Twelve hydraulic cylinders shut the outlet gates of a concrete hopper. They all push against one beam, which is to be designed here.

- End walls: 10 mm plates, 1,800 mm apart inside. The beam sits in steps in their edges, 100 mm deep and 300 mm high, closed at the top. It is welded to both walls, and 5 mm caps, made apart, are welded over its ends.
- Twelve cylinders stand below it at 150 mm pitch about the middle, with their upper pins 260 mm below the steps' top. Each pushes up with 20 kN at 160 bar, and all may stall at once.
- Two more cylinders sit outside the walls, 974.5 mm from the middle.
- A valve block bolts to the rear face, centred: four M8 on 740 x 40 mm.
- A grease pump stands on top, 560 mm left of the middle: two M8, 170 mm apart along the beam.
- Wet and gritty; twelve a year.

Twelve stalled cylinders push with 241 kN, spread over a span of 1.81 m. That bends the beam with 241 x 1.81 / 8 = 55 kN m.

The steps are 100 mm deep, and a beam 200 mm high leaves 60 mm above the pins for their lugs. A rectangular hollow section of that size with a 10 mm wall has a modulus of about 240 cm³, so it sees about 225 MPa. In S355 that is acceptable for a stall; S235 would have almost nothing in hand. The section stands upright, as the cylinders push vertically.

It is sawn to 2,020 mm, so that it reaches past both end walls and the outer pair of cylinders has metal above it.

The six M8 threads go straight into the 10 mm wall. The valve block's holes are near mid-height of the rear face, where bending stress is low.

The model, in FreeCAD:

```python
"""Anchor beam. z runs along it from its left end, y points up and x to the rear."""

import FreeCAD as App
import Part
from FreeCAD import Vector

ANCHOR_BEAM = (100, 200, 10)  # w, h, wall
ANCHOR_L = 2020
MANIFOLD_HOLES = (740, 40)
PUMP_X, PUMP_HOLES = -560, (170, 0, 2, 1)
X, Y = Vector(1, 0, 0), Vector(0, 1, 0)


def grid(step_x, step_y, count_x=2, count_y=2):
    return [((i - (count_x - 1) / 2) * step_x, (j - (count_y - 1) / 2) * step_y) for i in range(count_x) for j in range(count_y)]


def rounded_bar(w, h, radius, length):
    bar = Part.makeBox(w, h, length, Vector(-w / 2, -h / 2, 0))
    corners = [e for e in bar.Edges if abs(e.BoundBox.ZLength - length) < 0.01]
    return bar.makeFillet(radius, corners)


def hollow(section, length):
    """Hollow section to EN 10219."""
    w, h, wall = section
    outside = rounded_bar(w, h, 2 * wall, length)
    inside = rounded_bar(w - 2 * wall, h - 2 * wall, wall, length)
    return outside.cut(inside)


def holes(points, direction, d, depth):
    """Holes from each point along direction."""
    return [Part.makeCylinder(d / 2, depth, point, direction) for point in points]


width, height, wall = ANCHOR_BEAM
ANCHOR_BACK, PUMP_SEAT = Vector(width / 2, 0, ANCHOR_L / 2), Vector(0, height / 2, ANCHOR_L / 2 + PUMP_X)
MANIFOLD_BOLTS = [ANCHOR_BACK + Vector(0, y, z) for z, y in grid(*MANIFOLD_HOLES)]
PUMP_BOLTS = [PUMP_SEAT + Vector(x, 0, z) for z, x in grid(*PUMP_HOLES)]

part = hollow(ANCHOR_BEAM, ANCHOR_L)
part = part.cut(holes(MANIFOLD_BOLTS, -X, 8, wall) + holes(PUMP_BOLTS, -Y, 8, wall))

result = part
Part.show(result)
```
